Two ball bearings carry the turning forearm of a rover's arm, and their outer rings need keeping in place. Take the shoulder in the housing's 42 mm bore as 0.

The bearings are 30 × 42 × 7. One lies from 0 to 7 mm, the other from 25 to 32, where the bore is open. Their inner rings are 33.8 mm outside, and a 30 mm spindle turns between them. At 11 mm a 4 mm cross pin is driven into the spindle from outside, through the housing and through your part. The housing's wall is 3 mm and may be drilled between 15 and 23 mm.

When the forearm hangs down and jolts, it pulls the first bearing away from the shoulder with 250 N. Two a year.

A plain ring between the bearings would only keep them apart. The pull tries to push the first bearing out of the open bore, so the ring must also be fixed to the housing.

I turn it from 6061-T6 tube, 18 mm long, the gap from 7 to 25 mm. It is 41.94 mm outside, to slide into the bore. Inside it is 35 mm, so it stays 0.6 mm clear of the turning inner rings. That leaves a wall of 3.5 mm, enough for seven turns of M3 thread.

Two M3 screws through the housing, 19 mm from its shoulder, hold the ring. Each takes 125 N in shear, about 28 MPa at the thread's core. A push the other way goes through the ring to the shoulder, and the screws see none of it.

At 90° to the screws, two 4.5 mm holes let the cross pin through.

The model, in build123d:

```python
"""Roll spacer. The shoulder in the housing's bore lies on z = 210, and z points to the bore's open end."""

from build123d import *

EDGE = 0.5  # lead-in chamfer of seats, spigots and shaft ends
SLIP = 0.04  # taken off a shaft for a slip fit
NIP = 0.02  # taken off a bearing's seat in a housing, N7
CLEAR = {3: 3.4, 4: 4.5, 5: 5.5, 6: 6.6, 8: 9}  # clearance holes of metric screws
BEARINGS = {"608": (8, 22, 7, 12.5), "6800": (10, 19, 5, 12.9), "6804": (20, 32, 7, 23.8), "6806": (30, 42, 7, 33.8), "6808": (40, 52, 7, 43.8),
            "6809": (45, 58, 7, 49), "6902": (15, 28, 7, 19.2), "6903": (17, 30, 7, 21.2), "F6901": (12, 24, 6, 15.8)}
BEARING_W = 7  # of all but the 6800 and the F6901
ROLL_SEAT = 210
ROLL_END = 242
ROLL_PIN = 221
ROLL_SCREWS = 229
HANGING = (Align.CENTER, Align.CENTER, Align.MAX)
X = Vector(1, 0, 0)
Y = Vector(0, 1, 0)


def facing(at, z, x=None):
    """A place whose z axis points along z."""
    return Location(Plane(origin=at, x_dir=x, z_dir=z))


def stepped(start, outside, inside=(), edge=EDGE):
    """Half section of a turned piece from z = start: (diameter, up to z) outside and in the bore; standing corners are chamfered."""
    def steps(rows):
        levels = [start, *(z for _, z in rows)]
        return [Vector(d / 2, z) for k, (d, _) in enumerate(rows) for z in levels[k:k + 2]]

    ring, points = steps(outside) + steps(inside or [(0, outside[-1][1])])[::-1], []
    for before, here, after in zip([ring[-1], *ring], ring, [*ring[1:], ring[0]]):
        come, go = here - before, after - here
        if edge and here.X > 0 and come.cross(go).Z > 0 and min(come.length, go.length) > 2.4 * edge:
            points += [here - come.normalized() * edge, here + go.normalized() * edge]
        else:
            points.append(here)
    return Plane.XZ * Face(Wire.make_polygon(points))


def drill(diameter, depth, places):
    """Plain holes, into the work from each place."""
    with Locations(*places):
        Cylinder(diameter / 2, depth, align=HANGING, mode=Mode.SUBTRACT)


with BuildPart() as ring:
    revolve(stepped(ROLL_SEAT + BEARING_W, [(BEARINGS["6806"][1] - NIP - SLIP, ROLL_END - BEARING_W)], [(35, ROLL_END - BEARING_W)]), Axis.Z)
    drill(CLEAR[4], 42, [facing((21, 0, ROLL_PIN), X)])
    drill(3, 42, [facing((0, 21, ROLL_SCREWS), Y)])

result = ring.part
```
